This housing holds the springs that help a robot's shoulder. It rocks about 20° each way between two cheeks, while a rod pulls the springs together towards its front end.

Lengths are from the rocking axis, forward positive.
- Bearings 30 × 55 × 13 on both sides; their inner faces are 122 mm from the drum's centre line. A 48 mm hole in each cheek leads to them.
- Free width between the cheeks: 230 mm. From 80 mm forward the arm comes close; the outside must narrow evenly to 170 mm across at +210.
- Three nested springs, 146 mm outside and 82 mm inside, bear on a seat at +197. They push forward with up to 5 kN.
- A spring plate, 150 mm across, travels back to −174.
- The rod's bush, 34 mm outside and 40 mm long, ends at +210.
- A lid closes the rear at −180: spigot 190.8 mm, flange 224 mm, eight M6 screws on a 202 mm circle.
- 1,500 a year.

Spring seat, bush boss and both journals belong in one piece, so that the 5 kN passes straight from the seat to the bearings. At 1,500 a year this is a sand casting in ductile iron with a core.

The barrel is 224 mm outside and 196 mm inside, a 14 mm wall. At the rear it is bored to only 191 mm, for the lid's spigot, so 16.5 mm of rim remains for the M6 threads. Towards the front both faces taper, to clear the arm. The end wall is 13 mm thick, and the bush's boss stands inward from it, within the smallest spring.

The journals are 30 mm across and 13 mm long, with shoulders 122 mm out. Each takes 2.5 kN at 6.5 mm: 16,300 / 2,650 mm³ = 6 MPa, so the bearing sets the size and not the strength.

Both ends are bored on a lathe, and the journals are milled round.

The part in build123d (millimetres):

```python
"""Balancer drum. The rocking axis is x, and z points from it to the drum's front end; the planes front() and back() face along x, to the journals."""

import math
from functools import cache
from typing import NamedTuple
from build123d import *

PITCH = {3: 0.5, 4: 0.7, 5: 0.8, 6: 1, 8: 1.25, 10: 1.5, 12: 1.75, 16: 2, 20: 2.5}
CLEARANCE = {3: 3.4, 4: 4.5, 5: 5.5, 6: 6.6, 8: 9, 10: 11, 12: 13.5, 16: 17.5, 20: 22}
HEAD = {3: 5.5, 4: 7, 5: 8.5, 6: 10, 8: 13, 10: 16, 12: 18, 16: 24, 20: 30}      # ISO 4762
STOCK = 3
LEAD = 0.5                  # lead-in chamfer
SLOT_PLAY = 0.5             # of a dowel along its slot, each way


def up(z, x=0, y=0):
    return Plane((x, y, z), (1, 0, 0), (0, 0, 1))


def down(z, x=0, y=0):
    return Plane((x, y, z), (1, 0, 0), (0, 0, -1))


def front(x, y=0, z=0):
    return Plane((x, y, z), (0, 1, 0), (1, 0, 0))


def back(x, y=0, z=0):
    return Plane((x, y, z), (0, 1, 0), (-1, 0, 0))


def polar(radius, angle):
    return radius * math.cos(math.radians(angle)), radius * math.sin(math.radians(angle))


def circle_of(radius, count, start=0):
    return [polar(radius, start + 360 * k / count) for k in range(count)]


def rectangle(u0, u1, v0, v1, radius=0):
    return [(u0, v0, radius), (u1, v0, radius), (u1, v1, radius), (u0, v1, radius)]


class Holes(NamedTuple):
    """Like holes that go into the plane "at": drilled, reamed, tapped (d is the thread) or sunk with a flat floor."""
    at: Plane
    spots: list
    d: float
    depth: float
    kind: str = "drill"
    fine: float = 0         # the pitch of a fine thread

    @property
    def pitch(self):
        return self.fine or PITCH[self.d]

    def points(self):
        return [self.at.from_local_coords(spot) for spot in self.spots]

    def seen_from(self, seat):
        return self._replace(at=Plane(getattr(seat, "location", seat).inverse() * self.at.location))

    def hole_and_slot(self):
        """For a piece that slips over two dowels: a round hole places it, and a slot that points at that hole keeps it from turning."""
        first, second = self.points()
        return self._replace(spots=self.spots[:1]), Slot(Plane(second, first - second, self.at.z_dir), self.d, self.depth)


class Slot(NamedTuple):
    """A dowel's slot, which goes into the plane "at" and lies along its x."""
    at: Plane
    width: float
    depth: float

    def points(self):
        return [self.at.origin]

    def corners(self):
        half = self.width / 2
        return rectangle(-half - SLOT_PLAY, half + SLOT_PLAY, -half, half, half)


class Seat(NamedTuple):
    """A round machined face on the plane "at", cleared for "height" above it; a bore that fits has a lead-in."""
    at: Plane
    d: float
    height: float
    lead: float = 0


class Screws(NamedTuple):
    """A bolted joint: the heads bear on the plane "at", and clamp a thickness "grip"."""
    name: str
    at: Plane
    spots: list
    m: int
    length: int
    grip: float
    finish: str = "blackened steel"
    standard: str = "ISO4762"

    def clear(self, under=0):
        return Holes(self.at.offset(-under), self.spots, CLEARANCE[self.m], self.grip - under)

    def sunk(self, depth):
        return Holes(self.at.offset(depth), self.spots, HEAD[self.m] + (1 if self.m < 8 else 2), depth, "sink")

    def tapped(self, through=0):
        depth = (through or self.length - self.grip) + 2 * PITCH[self.m]
        return Holes(self.at.offset(-self.grip), self.spots, self.m, math.ceil(depth), "tap")


BLUE = "#2a62d4 paint"
DRUM_RADIUS, DRUM_BORE, DRUM_REAR, DRUM_FLOOR, DRUM_FRONT = 112, 196, -180, 197, 212
DRUM_TAPER, DRUM_NOSE, SPRING_SEAT = 80, 80, 75      # from +80 forward the drum tapers, to clear the arm as it leans back
TRUNNION, TRUNNION_SHOULDER, TRUNNION_END = 30, 122, 135
BUSH_SEAT = 34
DRUM_SCREWS = Screws("Drum lid screw", down(DRUM_REAR - 9), circle_of(101, 8, 22.5), 6, 25, 9, BLUE)
DRUM_MOUTH = 191


def outline(corners):
    """A face on XY through corners (u, v), or (u, v, radius) where they are rounded."""
    points, runs = [Vector(*corner[:2]) for corner in corners], []
    for k, corner in enumerate(corners):
        p, radius = points[k], corner[2] if len(corner) > 2 else 0
        a, b = (points[k - 1] - p).normalized(), (points[(k + 1) % len(points)] - p).normalized()
        half = math.radians(a.get_angle(b)) / 2
        runs.append([p + a * radius / math.tan(half), p + (a + b).normalized() * radius * (1 / math.sin(half) - 1), p + b * radius / math.tan(half)] if radius else [p])
    edges = []
    for run, following in zip(runs, runs[1:] + runs[:1]):
        if len(run) > 1:
            edges.append(Edge.make_three_point_arc(*run))
        if (run[-1] - following[0]).length > 1e-6:
            edges.append(Edge.make_line(run[-1], following[0]))
    face = Face(Wire(edges))
    return face if face.normal_at().Z > 0 else -face


def turn(section, at=Plane.XY, mode=Mode.ADD):
    """Revolves a half section of (r, z) about the plane's normal."""
    revolve(at.location * Plane.XZ.location * outline(section), Axis(at.origin, at.z_dir), mode=mode)


def boss(at, spots, d, height, mode=Mode.ADD):
    with Locations(at), Locations(*spots):
        Cylinder(d / 2, abs(height), align=(Align.CENTER, Align.CENTER, Align.MIN if height > 0 else Align.MAX), mode=mode)


def drill(*sets):
    for holes in sets:
        boss(holes.at, holes.spots, holes.d, -holes.depth, Mode.SUBTRACT)
        if holes.kind == "tap":
            boss(holes.at, holes.spots, *tap_drill(holes, -1), Mode.SUBTRACT)


def tap_drill(holes, way=1):
    return round(holes.d - holes.pitch + 0.01, 1), way * (holes.depth + 2 * holes.pitch)


def bore(*seats):
    for at, d, height, lead in seats:
        mouth = [(d / 2, height - lead), (d / 2 + lead, height)] if lead else [(d / 2, height)]
        turn([(0, 0), (d / 2, 0), *mouth, (0, height)], at, Mode.SUBTRACT)


@cache
def drum_casting():
    rear = DRUM_REAR - STOCK
    with BuildPart() as casting:
        turn([(0, rear), (DRUM_RADIUS, rear), (DRUM_RADIUS, DRUM_TAPER, 100), (DRUM_NOSE, DRUM_FRONT + 1, 12), (0, DRUM_FRONT + 1)])
        for face in (front(100), back(-100)):
            turn([(0, 0), (36, 0), (30, 12), (19, 13), (19, TRUNNION_END - 98), (0, TRUNNION_END - 97)], face)
        turn([(0, rear), (92.5, rear), (92.5, DRUM_REAR + 26), (DRUM_BORE / 2, DRUM_REAR + 36), (DRUM_BORE / 2, DRUM_TAPER, 100), (SPRING_SEAT, DRUM_FLOOR, 2), (30, DRUM_FLOOR, 4), (28, 168), (13, 168), (13, 230), (0, 230)], mode=Mode.SUBTRACT)
    return casting.part


DRUM_SEATS = {"lid face": Seat(down(DRUM_REAR), 2 * DRUM_RADIUS + 4, STOCK), "mouth": Seat(down(DRUM_REAR + 34), DRUM_MOUTH, 34, 1),
              "nose": Seat(up(DRUM_FRONT - 2), 2 * DRUM_RADIUS, 4), "bush seat": Seat(up(166), BUSH_SEAT, DRUM_FRONT - 168, LEAD)}

r = TRUNNION / 2
with BuildPart() as drum:
    add(drum_casting())
    bore(*DRUM_SEATS.values())
    for face in (front(0), back(0)):
        turn([(r, TRUNNION_SHOULDER), (25, TRUNNION_SHOULDER), (25, 145), (0, 145), (0, TRUNNION_END), (r - LEAD, TRUNNION_END), (r, TRUNNION_END - LEAD)], face, Mode.SUBTRACT)
    drill(DRUM_SCREWS.tapped())

result = drum.part
```
